- Insulates the end of a motor's stator stack, guides the coils and holds their terminal pins. The same piece must serve both ends.
- Datum: the stack's end face and the motor's axis.
- Stack: 75.9 mm outside, 42 mm bore, twelve parallel teeth 6 mm wide, slots from radius 22 to 33 mm.
- Slot liners: 0.25 mm film against the slots' walls, which runs on through the piece and ends 1.6 mm above the stack.
- Coils: one on each tooth, between radii 23.6 and 31.2 mm, wound under tension. Their tops stand 4.7 mm above the stack at the inner end and 6.7 mm at the outer.
- Pins: 24, of 1.2 mm diameter and 10 mm long, at radius 35, 8° either side of each tooth's middle.
- A circuit board rests 8.5 mm above the stack, over the pins.
- The housing narrows to a 75 mm bore that the piece must pass.
- Winding near 100 °C, and up to 130 °C before the drive trips; 72 V; flame-retardant.
- 40,000 a year.

The shape repeats twelve times and has to insulate, so it is injection moulded. PBT with 30% glass, V0 grade, stays stiff under the wire's pull at 100 °C, and 130 °C is still well below the 200 °C or so at which it sags under load.

A 1.6 mm plate copies the stack's teeth and slots. Its 74 mm outside passes the 75 mm bore with 0.5 mm all round. On each tooth a rounded crown, 1 mm high, carries the wire over the end without a sharp bend.

Two horns hold each coil in place. The inner one reaches 5.5 mm above the stack and the outer one 8.5 mm, so both stand above the copper. The outer horns also form the seat for the board.

Pin bosses are 3.2 mm across, and a rim 1.4 mm thick ties them together against the pull of the wire ends. The holes are 1.25 mm, so the pins are glued rather than forced into glass-filled plastic. Horns, rim and bosses rise from the plate with 1.5° of draft, so the mould opens straight.

The model, in CadQuery:

```python
"""End insulator."""

from math import cos, radians, sin, tan
import cadquery as cq

DIE_R = 0.4
DRAFT = 1.5
SLOTS = 12
BOND = 0.05
STATOR_BORE = 42
TOOTH_W = 6
SLOT_PITCH = 360 / SLOTS
SLOT_OPENING, SLOT_LIP, SLOT_TOP, SLOT_BOTTOM, SLOT_R = 2.4, 22, 23, 33, 1
INSULATOR_OD, INSULATOR_T, INSULATOR_WALL, INSULATOR_RIM_H = 74, 1.6, 1.4, 5
HORN_W, INNER_HORN_H, OUTER_HORN_H, CROWN_H, CROWN_R = TOOTH_W - 0.2, 5.5, 8.5, 1, 1.2
COIL_FROM = 23.6
COIL_TO = 31.2
PIN_R = 35
PIN_ANGLE = 8
PIN_D = 1.2
PIN_L = 10
PIN_BOSS_D = 3.2


def polar(radius, angle):
    return radius * cos(radians(angle)), radius * sin(radians(angle))


TEETH = [k * SLOT_PITCH for k in range(SLOTS)]
PIN_ANGLES = [tooth + side * PIN_ANGLE for tooth in TEETH for side in (-1, 1)]  # start and end of each coil
PIN_SPOTS = [polar(PIN_R, angle) for angle in PIN_ANGLES]


def slot_half_width(x):
    """Half the slot's width at x from the axis, between two parallel teeth."""
    half = radians(SLOT_PITCH / 2)
    return x * tan(half) - TOOTH_W / 2 / cos(half)


def slot(thickness):
    """One slot about +X, with its opening to the bore."""
    side = [(STATOR_BORE / 2 - 1, SLOT_OPENING / 2), (SLOT_LIP, SLOT_OPENING / 2),
            (SLOT_TOP, slot_half_width(SLOT_TOP)), (SLOT_BOTTOM, slot_half_width(SLOT_BOTTOM))]
    return (
        cq.Workplane("XY")
        .polyline([(x, -y) for x, y in side] + side[::-1])
        .close()
        .extrude(thickness)
        .edges("|Z")
        .filter(lambda e: abs(e.Center().y) > SLOT_OPENING)
        .fillet(SLOT_R)
    )


def toothed_ring(outside, bore, thickness):
    ring = cq.Workplane("XY").circle(outside / 2).circle(bore / 2).extrude(thickness)
    cutter = slot(thickness)
    for tooth in TEETH:
        ring = ring.cut(cutter.rotate((0, 0, 0), (0, 0, 1), tooth + SLOT_PITCH / 2))
    return ring


wall, lean = INSULATOR_WALL / 2, (INSULATOR_RIM_H - INSULATOR_T) * tan(radians(DRAFT))

# on each tooth, the turns lie on a rounded crown between two horns
bobbin = (
    cq.Workplane("YZ", origin=(COIL_FROM - wall, 0, 0))
    .center(0, CROWN_H - 1.5 * CROWN_R)
    .rect(HORN_W - 0.2, 3 * CROWN_R)
    .extrude(COIL_TO - COIL_FROM + INSULATOR_WALL)
    .edges("|X")
    .fillet(CROWN_R)
    .intersect(cq.Workplane("XY").box(100, 100, 10, centered=(True, True, False)))
)
horn_outline = cq.Sketch().rect(INSULATOR_WALL, HORN_W).vertices().fillet(DIE_R)
for x, height in ((COIL_FROM - wall, INNER_HORN_H), (COIL_TO + wall, OUTER_HORN_H)):
    bobbin = bobbin.union(
        cq.Workplane("XY", origin=(x, 0, 0))
        .placeSketch(horn_outline)
        .extrude(height - INSULATOR_T, taper=DRAFT)
    )

insulator = toothed_ring(INSULATOR_OD, STATOR_BORE + 0.4, INSULATOR_T)
for tooth in TEETH:
    insulator = insulator.union(
        bobbin.translate((0, 0, INSULATOR_T)).rotate((0, 0, 0), (0, 0, 1), tooth)
    )

# A rim ties the bosses for the winding pins
rim = (
    cq.Workplane("XZ")
    .polyline([(PIN_R - wall, INSULATOR_T), (PIN_R + wall, INSULATOR_T),
               (PIN_R + wall - lean, INSULATOR_RIM_H), (PIN_R - wall + lean, INSULATOR_RIM_H)])
    .close()
    .revolve(360, (0, 0), (0, 1))
)
pins = cq.Workplane("XY", origin=(0, 0, INSULATOR_T)).pushPoints(PIN_SPOTS)
bosses = pins.circle(PIN_BOSS_D / 2).extrude(INSULATOR_RIM_H - INSULATOR_T, taper=DRAFT)
holes = (
    cq.Workplane("XY", origin=(0, 0, INSULATOR_T))
    .pushPoints(PIN_SPOTS)
    .circle((PIN_D + BOND) / 2)
    .extrude(PIN_L)
)
insulator = insulator.union(rim).union(bosses).cut(holes)

result = insulator
```
